We need the column of a wheeled stand that holds a 28 kg humanoid robot by its pelvis. It rises from a flat steel floor plate, centred over a 12 mm vent hole. At 747 mm above that plate it carries a steel neck, which has a shoulder 60 mm across and, below it, a plug 53.6 mm across and 12 mm long. The joints at both ends are permanent.

Bending can't exceed about 120 N m, because the stand tips over first. The robot's legs hang close on both sides, so keep the column within 64 mm across. It stands indoors in public view. We build 100 a year.

A round tube suits a load that can come from any side, and it takes the neck's plug without machining. I choose 60 x 3 mm tube in S235. It must be cold-drawn, with a smooth bore: the weld bead inside an ordinary welded tube would stop the plug. Its 54 mm bore leaves the plug 0.2 mm all round, and its outside is flush with the neck's shoulder, so a weld can run round the joint.

The section modulus is about 7,290 mm³, so 120 N m gives 16 MPa, far below the steel's 235. The top moves 120,000 x 747² / (2 x 210,000 x 219,000) = 0.7 mm. Strength would allow a thinner wall, but 3 mm is easy to weld to a heavy floor plate.

The only work is two square saw cuts, 747 mm apart. Powder coating follows the welding, and the vent hole below keeps the tube from being sealed.

CAD program (CadQuery, mm):

```python
"""Stand post."""

import cadquery as cq

HIP_HEIGHT = 877  # over the floor, on the stand
PLATE_TOP = 60
POST_D = 60
POST_WALL = 3
POST_TOP = -70

POST_LENGTH = HIP_HEIGHT + POST_TOP - PLATE_TOP

result = (
    cq.Workplane("XY")
    .circle(POST_D / 2)
    .circle(POST_D / 2 - POST_WALL)
    .extrude(POST_LENGTH)
)
```
